At a robot's elbow the cable harness arrives in a conduit and splits to four motors, a tool socket and an air union. This part holds all of that on the side of the gearbox. Positions (y, z) are from the elbow axis, y toward the wrist and z up, in the plane of the gearbox's side face.
- Gearbox: M8 holes at (160, 215) and (200, 185). The machined face ends at y = 116 toward the rear.
- Conduit clamp: centred at (90, 107), turned by 50°, with two M6 screws 52 mm apart, which pass through 44 mm of clamp.
- Wrist motor: its flange lies 1.2 mm behind the sheet at the upper clamp screw, so no screw may stand out there.
- Post for cable ties: one M8 screw at (−20, 234).
- Tool socket M20 and air union M14: facing the wrist at y = 250, 38 mm out from the face, at z = 222 and 184.
- The moving conduit tugs at the clamp in every cycle.
- Oil mist and coolant splashes; 3,000 a year.

Everything hangs off one flat face except the two connectors, which look forward. One sheet with a single bend does both jobs: cut by laser from S235, folded, tapped and powder coated.

The clamp's screws set the thickness. At 6.35 mm the sheet holds about one diameter of M6 thread, so no loose nuts are needed behind it, and it is stiff enough for the parts that overhang the gearbox. The screws are M6×50: they reach 6 mm into the sheet and end short of its back, while the next length, 55 mm, would run into the motor's flange.

The outline follows the load. A broad arm runs down from the two M8 screws to the clamp, where the conduit pulls, and a slimmer one runs back to the tie post. The front is folded outward to a leg 62 mm deep, with an inside radius of 8 mm. At 38 mm out, the socket's nut sits on flat metal clear of the bend. The holes for socket and union are 0.5 mm over their threads.

The part in FreeCAD (millimetres):

```python
"""Harness bracket, modelled lying flat: its x and y are the brief's y and z from the elbow axis, and its z points out from the gearbox's side face, at z = 0."""

import math
import FreeCAD as App
import Part
from FreeCAD import Vector

X, Y, Z = Vector(1, 0, 0), Vector(0, 1, 0), Vector(0, 0, 1)


def polar(r, angle):
    return r * math.cos(math.radians(angle)), r * math.sin(math.radians(angle))


CLEARANCE = {4: 4.5, 5: 5.5, 6: 6.6, 8: 9, 10: 11, 12: 13.5, 16: 17.5, 20: 24}
CLAMP_SPAN = 52

BRACKET_SHEET, BRACKET_BEND, BRACKET_LOW, BRACKET_TOP, BRACKET_FRONT, BRACKET_LEG = 6.35, 8, 160, 245, 250, 62
BRACKET_TAIL = ((-32, BRACKET_TOP, 8), (-32, 222, 8), (104, 208, 12), (46, 96, 8), (87, 62, 8), (215, BRACKET_LOW, 20))
BRACKET_SCREWS = ((160, 215), (200, 185))
TIE_POST = (-20, 234)
TOOL_OUTLET, AIR_OUTLET = Vector(BRACKET_FRONT, 222, 38), Vector(BRACKET_FRONT, 184, 38)
TOOL_SOCKET_D, UNION_D = 20, 14


def rounded(points):
    """The face within points (x, y) or (x, y, corner radius)."""
    corners = []
    for before, here, after in zip((points[-1], *points), points, (*points[1:], points[0])):
        p = Vector(here[0], here[1], 0)
        if len(here) == 2:
            corners.append((p, None, p))
            continue
        u = (Vector(before[0], before[1], 0) - p).normalize()
        v = (Vector(after[0], after[1], 0) - p).normalize()
        half = u.getAngle(v) / 2
        leg = here[2] / math.tan(half)
        middle = p + (u + v).normalize() * (here[2] * (1 / math.sin(half) - 1))
        corners.append((p + u * leg, middle, p + v * leg))
    edges = []
    for (a, m, b), (following, _, _) in zip(corners, corners[1:] + corners[:1]):
        if m is not None:
            edges.append(Part.Arc(a, m, b).toShape())
        edges.append(Part.LineSegment(b, following).toShape())
    return Part.Face(Part.Wire(edges))


BRACKET_HOLES = [polar(140 + along, 50) for along in (-CLAMP_SPAN / 2, CLAMP_SPAN / 2)]  # M6, tapped right through

t, r, flat_end = BRACKET_SHEET, BRACKET_BEND, BRACKET_FRONT - 15

plate = rounded([(flat_end, BRACKET_LOW), (flat_end, BRACKET_TOP), *BRACKET_TAIL]).extrude(Z * t)

profile = rounded([(flat_end, 0), (BRACKET_FRONT, 0, r + t), (BRACKET_FRONT, BRACKET_LEG), (BRACKET_FRONT - t, BRACKET_LEG), (BRACKET_FRONT - t, t, r), (flat_end, t)])
profile.rotate(Vector(0, 0, 0), X, 90)
profile.translate(Y * BRACKET_TOP)
flange = profile.extrude(Y * (BRACKET_LOW - BRACKET_TOP))

piece = plate.fuse(flange).removeSplitter()

cutters = [Part.makeCylinder(CLEARANCE[8] / 2, t + 2, Vector(x, y, -1)) for x, y in (*BRACKET_SCREWS, TIE_POST)]
for outlet, d in ((TOOL_OUTLET, TOOL_SOCKET_D), (AIR_OUTLET, UNION_D)):
    cutters.append(Part.makeCylinder((d + 0.5) / 2, 3 * t, outlet - X * (2 * t), X))
cutters += [Part.makeCylinder(6 / 2, t + 2, Vector(x, y, -1)) for x, y in BRACKET_HOLES]

result = piece.cut(cutters)
Part.show(result)
```
